This is the floor of a 3.3 kg robot vacuum; it carries the modules inside a shell of 170 mm inner radius, whose front half moves back 3.5 mm in a knock, and it must ride up square sills of 15 mm. Measured from the floor under its centre (x forward, z up), it meets shell screws at (126, ±76), (−24, ±150) and (−122, ±92), z 62; 4 mm wheel-arm pivots at x 74, z 35; arm springs pulling 24 N forward at (−30, ±98), z 62; 4 mm roller-frame pivots at (60, ±52), z 18; an 8 mm caster stem at x 137; brush drives at (99, ±103); a fan at (−75, 110); a 37 × 70 × 37 mm battery from below at x 90, with a circuit board above it at z 56; and a 150 mm wide bin that slides in from the rear to x −30. We need 60,000 a year.

So many seats have to agree that one moulding carries them all. PC-ABS takes the knocks, with a 2.5 mm floor from z 8 to 10.5.

The floor's radius is 166 mm, which leaves 0.5 mm when the shell's front is pushed back. At the front the underside slopes up to z 15.7, so a sill lifts the robot.

Both pairs of pivots lie in half-round saddles, open at the top. The pins drop in from above and the tool needs no slides.

Each spring pulls on a post 3.2 mm thick and 18.8 mm long in the direction of pull. At its foot, 24 N × 51.5 mm on 188 mm³ gives 6.6 MPa.

The shell's towers are 11.6 mm across and cored to 8 mm from below. That keeps their walls thin and lets the screws in. Ribs 1.5 mm thick and 4.5 mm high stiffen the floor and brace the towers.

The model, in CadQuery:

```python
"""Chassis."""

from math import copysign, cos, radians, sin, tan
import cadquery as cq

DRAFT = 0.6
SLOPE = tan(radians(DRAFT))
WALL = 2.5
BOSS, PILOT, CLEAR = 6, 2.3, 3.2  # for 2.9 thread-forming screws
SMALL_BOSS = 4.4
SMALL_PILOT = 1.75
LAND = 2.9  # of a moulded seat, without draft
PLAY = 0.25  # of a moulded running fit
COVE = 1.2
THIN_COVE = 1
GATE_RELIEF = (8, 0.7)  # across and deep, in the face that a sprue's vestige lies against
EDGE_LEAN = 4  # degrees, where a mould's halves shut on each other along an upright edge
RADIUS = 172.5
BELLY_Z = 8
SKIRT_Z = 17
FLOOR_Z = BELLY_Z + WALL
CHASSIS_R, CHASSIS_Z = 166, SKIRT_Z - 0.3
DECK_Z = 76
CEILING_Z = DECK_Z - WALL
BUMP = 3.5
STRIP_TOP = 20
VENT_Z = 29
CASE_WALL = 2
TYRE_R = 35
ARM_Y = 98
PIVOT_X = 74
PIVOT = 4
LEVER = 27
HORN = 3.4
ANCHOR_X = -30
SPRING_Y = ARM_Y - CASE_WALL + HORN / 2
WELL_IN, WELL_OUT, WELL_BACK, SADDLE_Y = 91, 142, -41, 118.7
HOOD_SCREWS = [(20, WELL_OUT + 4.5), (74, 86.3), (-22, 86.3)]
OPENING_X = (-18.5, 43.6)
TRUNNION = 4
TRUNNION_X = 60
TRUNNION_Z = 18
CAP_SCREW = (70, 52)
LATCH_Z = 16
BRUSH_AT = (99, 103)
SIDE_Z = 16.5
SIDE_EARS = [(36, 17.5), (36, -17.5)]
CASTER_X = 137
CASTER_ROOF = 27
STEM = 8
STEM_TOP = 37
BIN_X = -30
BIN_Y = 75
BIN_Z = (FLOOR_Z + 0.1, 58)
BIN_TOP = BIN_Z[1] + WALL
BRIDGE_Z = BIN_TOP + 0.5
BIN_GATE = (-90, 0)
AIR_X = (-95, -55)
SPOUT_Y = -66
SPOUT_Z = 18
SOCKET = (10, 13, 10)  # the water socket's body
TOWERS, TOWER_Z = [(126, 76), (-24, 150), (-122, 92)], 62
RIB, FLOOR_RIBS = 1.5, [(126, 18.5, 105.8), (-24, WELL_OUT - 1, 162.2), (-122, 76, 110)]  # each across the floor: x, from y, to y
FAN_AT = (-75, 110)
FAN_Z = 36
FAN_EARS = [(-108.5, 104), (-49, 132)]
PACK = (37, 70, 37)
PACK_X = 90
PACK_TABS = (80, 47)
PACK_SOCKET_Y = -32.5
PACK_ROOF = FLOOR_Z + PACK[2] + 0.5
PACK_KEY = 13  # how far from the pack's middle its key and the bay's guide ribs lie
BOARD_Z = 56
BOARD_HOLES = [(75, 31), (105, 31)]
CLIFF, CLIFF_AT = (9, 18, 6), [(144, 33), (72, 131)]
FLAG_SWITCH, FLAG_AT, PEG, PEG_AT = (6, 11, 6), (146, 53), 5, (140, 68)
CLIFF_EAR, FLAG_EAR = (7.9, 5), (6.2, 3.5)  # how far beside a sensor its screw lies, and how high its ear
RAMP_X, RAMP_TOP = 156, 15.7
BAY_POSTS = [(-108, 80.3)]
LEAF_ANGLE, LEAF_R, LEAF_Z = 23, 143, 26
PUMP_SLEEVE = (26, 20.4, 10)
PUMP_AT, VALVE_AT, SPEAKER_AT = (-60, -100), (-58, -132), (57, -20)
MANIFOLD_X = -23.4
NOZZLES = (-48, -16, 16, 48)
MOP_LATCH = (-38, 84.5)
SIDES = (1, -1)


def both(*points):
    """Each point, and its mirror image on the right side."""
    return [(x, side * y) for x, y in points for side in SIDES]


def pads(width, height, start, end, *points, r=0, draft=DRAFT):
    """Rectangular extrusions, full size at start, narrowing by the draft toward end."""
    pad = cq.Sketch().rect(width, height)
    if r:
        pad = pad.vertices().fillet(r).reset()
    return cq.Workplane("XY", origin=(0, 0, start)).pushPoints(points).placeSketch(pad).extrude(end - start, taper=draft)


def rect(x0, x1, y0, y1, start, end, r=0, draft=DRAFT):
    return pads(abs(x1 - x0), abs(y1 - y0), start, end, ((x0 + x1) / 2, (y0 + y1) / 2), r=r, draft=draft)


def discs(diameter, start, end, *points):
    """Round extrusions, full size at start, narrowing by the draft toward end."""
    height, way = abs(end - start), cq.Vector(0, 0, copysign(1, end - start))
    return cq.Workplane("XY").newObject(
        [cq.Solid.makeCone(diameter / 2, diameter / 2 - SLOPE * height, height, cq.Vector(x, y, start), way) for x, y in points]
    )


def bore(diameter, start, end, *points):
    return cq.Workplane("XY", origin=(0, 0, start)).pushPoints(points).circle(diameter / 2).extrude(end - start)


def level(z):
    """Selects the edges that lie at that height."""
    reach = 2 * RADIUS - 1
    return cq.selectors.BoxSelector((-reach, -reach, z - 0.01), (reach, reach, z + 0.01))


def footed(wall, root, r=COVE):
    """A wall that stands on a floor, with a cove round its root."""
    ground = cq.Workplane("XY", origin=(0, 0, root - 1)).box(4 * RADIUS, 4 * RADIUS, 1, centered=(True, True, False))
    return ground.union(wall).edges(level(root)).fillet(r).cut(ground)


def seat(body, diameter, mouth, floor, *points):
    """A hole for a pin, bush or screw: a drafted lead-in, and a straight land at its deep end."""
    lead_in = abs(floor - mouth) - LAND
    body = body.cut(bore(diameter, mouth, floor, *points))
    return body.cut(discs(diameter + 0.02 + 2 * lead_in * SLOPE, mouth, mouth + copysign(lead_in, floor - mouth), *points))


def bosses(body, points, root, tip, small=False, floor=None):
    """Screw bosses, cored from the tip down to the wall that they stand on."""
    size, pilot = (SMALL_BOSS, SMALL_PILOT) if small else (BOSS, PILOT)
    body = body.union(discs(size + SLOPE * abs(tip - root), root, tip, *points))
    return body.cut(bore(pilot, tip, root if floor is None else floor, *points))


def spun(*corners):
    """A section of (radius, z), revolved about an upright axis."""
    return cq.Workplane("XZ").polyline(corners).close().revolve(360, (0, 0, 0), (0, 1, 0))


SIDE_SCREWS = both(*[(BRUSH_AT[0] + y, BRUSH_AT[1] - x) for x, y in SIDE_EARS])
CLIFF_SCREWS = both((CLIFF_AT[0][0] - CLIFF_EAR[0], CLIFF_AT[0][1]), (CLIFF_AT[1][0] + CLIFF_EAR[0], CLIFF_AT[1][1]))
FLAG_SCREWS = both((FLAG_AT[0] - FLAG_EAR[0], FLAG_AT[1]))
LEAF_SCREWS = both((LEAF_R * cos(radians(LEAF_ANGLE)), LEAF_R * sin(radians(LEAF_ANGLE))))


def socket(body, size, points, height):
    """Pockets on the chassis floor that locate a sensor."""
    body = body.union(pads(size[0] + 3.2, size[1] + 3.2, FLOOR_Z, FLOOR_Z + height, *points))
    return body.cut(pads(size[0] + 0.35, size[1] + 0.35, FLOOR_Z + height, FLOOR_Z, *points))


def posts(body, points, tip):
    """Tall screw bosses on the chassis floor, cored out from below."""
    return bosses(body, points, FLOOR_Z, tip).cut(discs(3.8, BELLY_Z, tip - 8, *points))


def skirt_backing():
    r, low = RADIUS - WALL - 0.35, CHASSIS_Z - WALL
    return (
        spun((CHASSIS_R - 1.5, low), (r - 0.1, low), (r, CHASSIS_Z), (r - 0.2, VENT_Z - 2), (r - 2.2, VENT_Z - 2), (r - 2.4, CHASSIS_Z), (CHASSIS_R - 1.5, CHASSIS_Z))
        .edges("%CIRCLE")
        .filter(lambda e: abs(e.radius() - (r - 2.4)) < 0.01)
        .fillet(COVE)
        .intersect(pads(RADIUS, RADIUS, BELLY_Z, VENT_Z, *both((-26 - RADIUS / 2, BIN_Y + 3 + RADIUS / 2))))
    )


def bay_mouth():
    return rect(-2 * RADIUS, -140, -BIN_Y - 0.7, BIN_Y + 0.7, CHASSIS_Z + 1, FLOOR_Z, draft=EDGE_LEAN)


def gate_groove():
    """The vestige of the bin's sprue slides along it."""
    (wide, deep), (x, y) = GATE_RELIEF, BIN_GATE
    return rect(-2 * RADIUS, x + wide / 2, y - wide / 2, y + wide / 2, FLOOR_Z, FLOOR_Z - deep, r=2, draft=45)


bay_y, bay_x = BIN_Y - 0.2, BIN_X - 0.2
chassis = (
    spun((0, BELLY_Z), (CHASSIS_R - 1.8, BELLY_Z), (CHASSIS_R - 0.3, BELLY_Z + 1.5), (CHASSIS_R, CHASSIS_Z), (CHASSIS_R - 2.3, CHASSIS_Z), (CHASSIS_R - 2.5, FLOOR_Z), (0, FLOOR_Z))
    .edges(level(FLOOR_Z))
    .fillet(COVE)
)

# The floor rises at the front as a ramp for thresholds, and a wall backs the top shell's skirt
ramp = (
    cq.Workplane("XZ")
    .polyline([(RAMP_X - 4, BELLY_Z), (CHASSIS_R, BELLY_Z), (CHASSIS_R, CHASSIS_Z), (CHASSIS_R - 2.8, CHASSIS_Z)])
    .close()
    .extrude(56, both=True)
    .intersect(bore(2 * CHASSIS_R - 3.8, BELLY_Z, CHASSIS_Z, (0, 0)))
)
chassis = chassis.union(ramp).union(skirt_backing())

# Bay for the bin, with ways for air and water
chassis = chassis.cut(bay_mouth()).cut(gate_groove())
grow = SLOPE * (BIN_Z[1] - FLOOR_Z)
bay_wall = (
    rect(-RADIUS, bay_x + WALL, -bay_y - WALL, bay_y + WALL, FLOOR_Z, BIN_Z[1], r=COVE + WALL)
    .intersect(rect(-143, 0, -RADIUS, RADIUS, FLOOR_Z, BIN_Z[1]))
    .cut(rect(-RADIUS, bay_x + grow, -bay_y - grow, bay_y + grow, BIN_Z[1], FLOOR_Z, r=COVE + grow))
)
chassis = (
    chassis.union(footed(bay_wall, FLOOR_Z, THIN_COVE))
    .cut(rect(bay_x - 2, bay_x + 5, -26, 26, BIN_TOP, 14))
    .cut(rect(bay_x - 2, bay_x + 5, SPOUT_Y - 5.4, SPOUT_Y + 5.4, BIN_TOP, SPOUT_Z - 5))
    .cut(rect(AIR_X[0] - 5.8, AIR_X[1] + 5.8, bay_y - 2, bay_y + 5, BIN_TOP, FLOOR_Z))
)

# A pocket holds the water socket against the push and the pull of the tank's spout
back, half = bay_x + SOCKET[0], SOCKET[1] / 2 - 0.2
pocket_top = SPOUT_Z + SOCKET[2] / 2
pocket = rect(back - 0.1, back + 1.6, SPOUT_Y - half - 1.6, SPOUT_Y + half + 1.6, FLOOR_Z, pocket_top)
for side in SIDES:
    pocket = pocket.union(rect(bay_x + 2, back + 1.6, SPOUT_Y + side * half, SPOUT_Y + side * (half + 1.6), FLOOR_Z, pocket_top))
chassis = chassis.union(pocket).union(rect(bay_x + 2, back + 0.5, SPOUT_Y - 0.8, SPOUT_Y + 0.8, FLOOR_Z, SPOUT_Z - SOCKET[2] / 2, draft=0))

# Wheel wells, with pivot saddles and spring anchors
for side in SIDES:
    well = (
        rect(WELL_BACK, PIVOT_X + 4, side * WELL_IN, side * (WELL_IN + WALL), FLOOR_Z, TYRE_R)
        .union(rect(WELL_BACK, WELL_BACK + WALL, side * WELL_IN, side * WELL_OUT, FLOOR_Z, TYRE_R))
        .union(rect(WELL_BACK, 38, side * (WELL_OUT - WALL), side * WELL_OUT, FLOOR_Z, TYRE_R))
    )
    wheel_opening = (
        cq.Workplane("XY", origin=(0, 0, BELLY_Z))
        .polyline([(x, side * y) for x, y in ((-18, WELL_IN + 3), (52, WELL_IN + 3), (52, WELL_OUT - 3), (-38, WELL_OUT - 3), (-38, 115), (-18, 115))])
        .close()
        .extrude(WALL + COVE)
    )
    pivot_hole = (
        cq.Workplane("XZ", origin=(PIVOT_X, side * (WELL_IN - 1), TYRE_R))
        .circle((PIVOT + PLAY) / 2)
        .extrude(-side * (SADDLE_Y + 5 - WELL_IN))
    )
    chassis = (
        chassis.union(footed(well, FLOOR_Z))
        .union(rect(PIVOT_X - 4.5, PIVOT_X + 5, side * (SADDLE_Y - 0.2), side * (SADDLE_Y + 3), FLOOR_Z, TYRE_R))
        .union(rect(WELL_BACK + 3.2, ANCHOR_X + 11, side * (SPRING_Y - 1.6), side * (SPRING_Y + 1.6), FLOOR_Z, TYRE_R + LEVER - 0.6))
        .cut(rect(ANCHOR_X + 1.9, ANCHOR_X + 12, side * (SPRING_Y - 2), side * (SPRING_Y + 2), TYRE_R + LEVER - 3.6, TYRE_R + LEVER, draft=0))
        .union(rect(WELL_BACK + 1, WELL_BACK + 5, side * (SPRING_Y - 1.2), side * (SPRING_Y + 1.2), FLOOR_Z, TYRE_R - 1))
        .cut(wheel_opening)
        .cut(pivot_hole)
    )

# Each spring's hook lies on a shoulder, round a post that ends closer under the deck than its wire is thick
chassis = chassis.union(pads(3.8, 2.1, TYRE_R + LEVER - 0.6, CEILING_Z - 0.6, *both((ANCHOR_X, SPRING_Y)), r=0.8))
chassis = chassis.union(pads(2, 5, FLOOR_Z, TYRE_R - 3, *both(*[(x, y + copysign(3, WELL_OUT - y)) for x, y in HOOD_SCREWS])))
chassis = posts(chassis, both(*HOOD_SCREWS), TYRE_R)

# Opening and saddles for the roller frame
chassis = chassis.cut(rect(*OPENING_X, -WELL_IN + 0.4, WELL_IN - 0.4, BELLY_Z, FLOOR_Z + COVE, r=2, draft=0))
chassis = chassis.union(pads(13, 3.4, FLOOR_Z, TRUNNION_Z, *both((TRUNNION_X + 2, CAP_SCREW[1]))))
chassis = bosses(chassis, both(CAP_SCREW), FLOOR_Z, TRUNNION_Z, small=True)
for side in SIDES:
    chassis = chassis.cut(
        cq.Workplane("XZ", origin=(TRUNNION_X, side * CAP_SCREW[1], TRUNNION_Z)).circle((TRUNNION + PLAY) / 2).extrude(3, both=True)
    )

# Battery bay, whose roof carries the main board
bay = (PACK[0] + 1.4, PACK[1] + 4)
pack_hood = pads(bay[0] + 4.6, bay[1] + 4.6, FLOOR_Z, PACK_ROOF + WALL, (PACK_X, 0), r=4).edges(">Z").fillet(WALL)
chassis = chassis.union(footed(pack_hood, FLOOR_Z))
chassis = chassis.union(pads(13, 15, FLOOR_Z, FLOOR_Z + 5, *both((PACK_TABS[0], PACK_TABS[1] - 2)), r=2))
chassis = bosses(chassis, both(PACK_TABS), FLOOR_Z + 5, FLOOR_Z + 11, floor=FLOOR_Z)
chassis = chassis.cut(pads(*bay, BELLY_Z, PACK_ROOF, (PACK_X, 0), r=1.7).edges(">Z").fillet(COVE))
chassis = chassis.cut(pads(9, 15, BELLY_Z, FLOOR_Z + WALL, *both((PACK_TABS[0], PACK_TABS[1] - 3.4)), r=1))

# Three ribs guide the pack onto its blades; turned end for end, its key meets one of them
guides = [(PACK_X + x, side * (PACK[1] / 2 + 1.7)) for x, side in ((-PACK_KEY, -1), (-PACK_KEY, 1), (PACK_KEY, 1))]
chassis = (
    chassis.union(pads(2.2, 3, PACK_ROOF, FLOOR_Z + 3.5, *guides))
    .cut(pads(20.3, 7.3, PACK_ROOF, PACK_ROOF + 1.2, (PACK_X, PACK_SOCKET_Y), draft=0))
    .cut(pads(16.3, 4.3, PACK_ROOF, PACK_ROOF + WALL, (PACK_X, PACK_SOCKET_Y), draft=0))
)
chassis = bosses(chassis, both(*BOARD_HOLES), PACK_ROOF + WALL, BOARD_Z, small=True, floor=PACK_ROOF + 0.9)

# Caster well, whose three ribs stop the bumper
caster_hood = discs(44.6, FLOOR_Z, CASTER_ROOF + WALL, (CASTER_X, 0)).edges(">Z").fillet(COVE + WALL)
chassis = chassis.union(footed(caster_hood, FLOOR_Z))
for y in (-7, 0, 7):
    chassis = chassis.union(rect(CASTER_X + 18, ((CHASSIS_R - 1) ** 2 - y ** 2) ** 0.5 - BUMP, y - 1.1, y + 1.1, FLOOR_Z, STRIP_TOP + 1))
chassis = (
    chassis.union(footed(discs(STEM + 5, CASTER_ROOF + WALL, STEM_TOP, (CASTER_X, 0)), CASTER_ROOF + WALL))
    .cut(discs(40, BELLY_Z, CASTER_ROOF, (CASTER_X, 0)).edges(">Z").fillet(COVE))
    .cut(discs(STEM + PLAY + 0.2, CASTER_ROOF, STEM_TOP, (CASTER_X, 0)))
)

# Seats of the side drives
chassis = chassis.union(footed(discs(30, FLOOR_Z, SIDE_Z - CASE_WALL, *both(BRUSH_AT)), FLOOR_Z))
chassis = chassis.cut(discs(25.5, BELLY_Z, SIDE_Z - CASE_WALL, *both(BRUSH_AT)))
chassis = bosses(chassis, SIDE_SCREWS, FLOOR_Z, SIDE_Z - CASE_WALL, floor=BELLY_Z)

# Bumper pegs, leaf spring posts and sensor pockets
chassis = (
    chassis.union(discs(PEG + 4, FLOOR_Z, CHASSIS_Z, *both(PEG_AT)))
    .union(discs(PEG, CHASSIS_Z, STRIP_TOP + 1, *both(PEG_AT)))
    .cut(discs(PEG - 0.4, BELLY_Z, CHASSIS_Z - WALL, *both(PEG_AT)))
)
chassis = posts(chassis, LEAF_SCREWS, LEAF_Z)
chassis = socket(chassis, CLIFF, both(*CLIFF_AT), 5)
chassis = chassis.cut(pads(CLIFF[0] - 3, CLIFF[1] - 3, BELLY_Z, FLOOR_Z, *both(*CLIFF_AT), r=1, draft=0))
chassis = socket(chassis, FLAG_SWITCH, both(FLAG_AT), 2)
chassis = bosses(chassis, CLIFF_SCREWS, FLOOR_Z, FLOOR_Z + CLIFF_EAR[1], small=True, floor=BELLY_Z)
chassis = bosses(chassis, FLAG_SCREWS, FLOOR_Z, FLOOR_Z + FLAG_EAR[1], small=True, floor=BELLY_Z)

# Rings for pump, valve and speaker, nozzles, the mop's latches and the fan's posts
for at, size, height in ((PUMP_AT, PUMP_SLEEVE[0] - 0.4, 10), (VALVE_AT, 9.2, 6), (SPEAKER_AT, 20.2, 4)):
    chassis = chassis.union(discs(size + 3.4, FLOOR_Z, FLOOR_Z + height, at))
    chassis = seat(chassis, size, FLOOR_Z + height, FLOOR_Z, at)

# Pegs that locate the manifold and the fan duct for welding
weld_pegs = both((MANIFOLD_X, 32)) + [(FAN_AT[0] + x, FAN_AT[1] + y) for x, y in ((-22.4, 0), (22.4, 0), (0, 22.4))]
chassis = (
    chassis.union(discs(2.8, FLOOR_Z, FLOOR_Z + 1, *weld_pegs))
    .cut(bore(2, BELLY_Z, FLOOR_Z, *[(SPEAKER_AT[0] + x, SPEAKER_AT[1] + y) for x in (-4.5, 0, 4.5) for y in (-4.5, 0, 4.5)]))
    .cut(bore(1.2, BELLY_Z, FLOOR_Z, *[(MANIFOLD_X, y) for y in NOZZLES]))
    .union(pads(14, 2, FLOOR_Z, LATCH_Z + 2, *both((MOP_LATCH[0], MOP_LATCH[1] + 1.8))))
    .cut(pads(12.5, 3.6, BELLY_Z, FLOOR_Z, *both((MOP_LATCH[0], MOP_LATCH[1] - 1)), draft=0))
)
chassis = posts(chassis, FAN_EARS, FAN_Z)

# Ribs that stiffen the floor and brace the towers
ribs = [(x, side * y0, side * y1) for x, y0, y1 in FLOOR_RIBS for side in SIDES]
ribs += [(x, -BIN_Y - 1, 2 - (CHASSIS_R ** 2 - x ** 2) ** 0.5) for x in (-100, -82)]
for x, y0, y1 in ribs:
    chassis = chassis.union(rect(x - RIB / 2, x + RIB / 2, y0, y1, FLOOR_Z, FLOOR_Z + 4.5))

# Towers for the top shell's screws
chassis = (
    chassis.union(discs(11.6, FLOOR_Z, TOWER_Z + 1.5, *both(*TOWERS)))
    .cut(discs(8, BELLY_Z, TOWER_Z - WALL, *both(*TOWERS)))
    .cut(discs(BOSS + 0.4, TOWER_Z + 1.5, TOWER_Z, *both(*TOWERS)))
    .cut(bore(CLEAR, TOWER_Z - WALL, TOWER_Z, *both(*TOWERS)))
)

# Posts for the bay's cover
chassis = (
    chassis.union(discs(9.4, FLOOR_Z, BRIDGE_Z, *both(*BAY_POSTS)))
    .cut(discs(6, BELLY_Z, BRIDGE_Z - 8, *both(*BAY_POSTS)))
    .cut(bore(PILOT, BRIDGE_Z, BRIDGE_Z - 8, *both(*BAY_POSTS)))
)
chassis = chassis.cut(
    cq.Workplane("XZ")
    .polyline([(RAMP_X, BELLY_Z), (2 * CHASSIS_R - RAMP_X, BELLY_Z), (2 * CHASSIS_R - RAMP_X, 2 * RAMP_TOP - BELLY_Z)])
    .close()
    .extrude(60, both=True)
)

# A step in the lower edge beside each wheel
chassis = chassis.cut(pads(17, 12, BELLY_Z, BELLY_Z + 1.2, *both((-4, CHASSIS_R)), r=2))

result = chassis
```
